This plate closes the right end of a register's damper box and carries the thumb lever. Depths are from the face's front, heights from its centre, and "out" from the plate's inner surface.

- Three axles, 3.2 mm turning circle: depth 24; heights 28.5, 2.5, -23.5 mm; reaching 1.8 mm out, plus 0.3 mm play.
- Rail lugs 0.6 mm thick, from depth 5.5 mm: 16 mm wide at height 45.2, 14 mm at -45.2.
- Lever: 1.5 mm thick, pivot at depth 16, height 8.5 mm, on a 4 mm rivet tail whose rolled end is 6 x 0.8 mm. Blades turn 0.3 mm inside the plate.
- Its rear arm, 13 mm wide, must stop at 28.9 degrees up and 29.3 down, under 50 N at 39 mm.
- A moving pin comes forward to depth 29 mm between heights -2 and 22 mm.
- Face: back at depth 0.6 mm, weldable, slotted from height -37.5 to 32.5 mm. Its outermost louvre leans back into the box, and reaches depth 1.15 mm where it passes the plate's inner surface.
- Duct 101.6 mm high. 300,000 a year.

The lever sweeps across the middle axle's end, which can stand 2.1 mm out. A boss embossed 1.1 mm in 1.2 mm DC01 carries the lever 2.3 mm out, just clear. Its hollow back also swallows the rivet's 0.8 mm rolled end, away from the blades.

Two stop tabs are bent out of the rear edge, each 14 mm long. They stand 4.2 mm out, past the lever's outer surface at 3.8 mm. The lever meets them about 19.6 mm along its arm with 1,950 / 19.6 = 100 N. That force runs mostly along the tab's 14 mm length, where the tab is strongest. Between the tabs the edge stays at depth 28 mm, 1 mm clear of the pin.

The thumb's load leaves through two feet bent outwards onto the face, above and below its slot, 9 mm wide for one spot weld each. Axle holes are 3.4 mm; lug slots are 16.1 and 14.1 mm long. A progressive die does it all.

CAD program (CadQuery, mm):

```python
"""Lever plate: x is the depth from the face's front, y the height from its centre, z the way out from the plate's inner surface.

Names ending in _Y are depths, and those ending in _Z are heights.
"""

from math import atan2, cos, degrees, radians, sin, tan
import cadquery as cq

FACE_T = 0.6
BLADE_PITCH = 26
AXLE_Y, AXLE_Z = 24, 2.5  # the middle blade's axle
CRANK_U = 11
CRANK_V = 7.5
TILT = 42
AXLES = [AXLE_Z + i * BLADE_PITCH for i in (1, 0, -1)]
BOX_H = 91
RAIL_T = 0.6
FOOT = 14
LUG_Y = 5.5
LUG_PLAY = 0.1
UPPER_LUG, LOWER_LUG = 16, 14  # their widths differ, so that the box goes together one way only
PLATE_T, PLATE_H, PLATE_FRONT, PLATE_Y = 1.2, 95.2, 1.5, 28  # the front edge lies just behind the outermost louvre
CORNER_R, BEARING_D, BOSS_D, BOSS_H = 1, 3.4, 9, 1.1
STOP_W, STOP_H, PLATE_R = 14, 4.2, 0.8
FOOT_Z, FOOT_RELIEF = 38.5, 1.5  # the lever plate's feet lie on the face above and below the slot, and take the thumb's force
HEEL_Y = FACE_T + PLATE_T + PLATE_R + FOOT_RELIEF / 2
OVERTRAVEL = 2  # degrees of the lever from the blades' seat to the shut stop: it takes up the play and presses the blades home
LUG_SLOTS = [(LUG_Y + w / 2, way * (BOX_H - RAIL_T) / 2, w + LUG_PLAY) for w, way in ((UPPER_LUG, 1), (LOWER_LUG, -1))]
PIN_Z = 9
RIVET_PLAY = 0.1
PIVOT_TAIL = 4
PIVOT_Y = 16
PIVOT_Z = 8.5
HUB_R = 6.5


def crank(tilt):
    """The hole by which a blade is linked to the others, from the blade's axle, back and up."""
    a = radians(tilt)
    return CRANK_U * cos(a) + CRANK_V * sin(a), CRANK_V * cos(a) - CRANK_U * sin(a)


def fork_angle(tilt):
    """The way from the pivot to the drive pin."""
    back, up = crank(tilt)
    return degrees(atan2(AXLE_Z + PIN_Z - PIVOT_Z + up, AXLE_Y - PIVOT_Y + back))


FORK = fork_angle(TILT)
OPEN, SHUT = fork_angle(0) - FORK, fork_angle(90) - FORK
STOP_Y = PLATE_Y + PLATE_R + PLATE_T


def stop_edge(swing, side):
    """The height at which the upper (1) or lower (-1) edge of the lever's inner arm meets a stop."""
    angle = radians(FORK + swing)
    return PIVOT_Z + (STOP_Y - PIVOT_Y) * tan(angle) + side * HUB_R / cos(angle)


STOPS = [stop_edge(SHUT - OVERTRAVEL, -1) - STOP_W, stop_edge(OPEN, 1)]  # lower edges of the shut and open stops


def bent(start, end, height, z, width):
    """A tab that runs in the plate from start to its outer face at end, and is bent up to a height."""
    way = 1 if end > start else -1
    inner = end - way * PLATE_T
    bend = inner - way * PLATE_R
    return (
        cq.Workplane("XZ", origin=(0, z, 0))
        .moveTo(start, 0)
        .lineTo(bend, 0)
        .tangentArcPoint((end, PLATE_T + PLATE_R), relative=False)
        .lineTo(end, height)
        .lineTo(inner, height)
        .lineTo(inner, PLATE_T + PLATE_R)
        .tangentArcPoint((bend, PLATE_T), relative=False)
        .lineTo(start, PLATE_T)
        .close()
        .extrude(-width)
    )


def boss(z):
    return cq.Workplane(
        obj=cq.Solid.makeCone(BOSS_D / 2 + BOSS_H, BOSS_D / 2, BOSS_H, pnt=cq.Vector(PIVOT_Y, PIVOT_Z, z))
    )


plate = (
    cq.Workplane("XY")
    .box(PLATE_Y - PLATE_FRONT, PLATE_H, PLATE_T, centered=(False, True, False))
    .translate((PLATE_FRONT, 0, 0))
    .edges("|Z and >X")
    .fillet(CORNER_R)
)
plate = plate.cut(
    cq.Workplane("XY").pushPoints([(AXLE_Y, z) for z in AXLES]).circle(BEARING_D / 2).extrude(PLATE_T)
)
for y, z, length in LUG_SLOTS:
    plate = plate.cut(cq.Workplane("XY").center(y, z).rect(length, PLATE_T).extrude(PLATE_T))

plate = plate.cut(
    cq.Workplane("XY")
    .rarray(1, PLATE_H, 1, 2)
    .rect(2 * HEEL_Y, PLATE_H - 2 * (FOOT_Z - FOOT_RELIEF))
    .extrude(PLATE_T)
)
for z in (FOOT_Z, -PLATE_H / 2):
    plate = plate.union(bent(HEEL_Y, FACE_T, FOOT, z, PLATE_H / 2 - FOOT_Z))

plate = plate.union(boss(PLATE_T)).cut(boss(0))  # the boss lifts the lever over the axles' ends
plate = plate.cut(
    cq.Workplane("XY")
    .center(PIVOT_Y, PIVOT_Z)
    .circle((PIVOT_TAIL + RIVET_PLAY) / 2)
    .extrude(PLATE_T + 2 * BOSS_H)
)
for z in STOPS:
    plate = plate.union(bent(PLATE_Y - PLATE_T / 2, STOP_Y, STOP_H, z, STOP_W))

result = plate
```
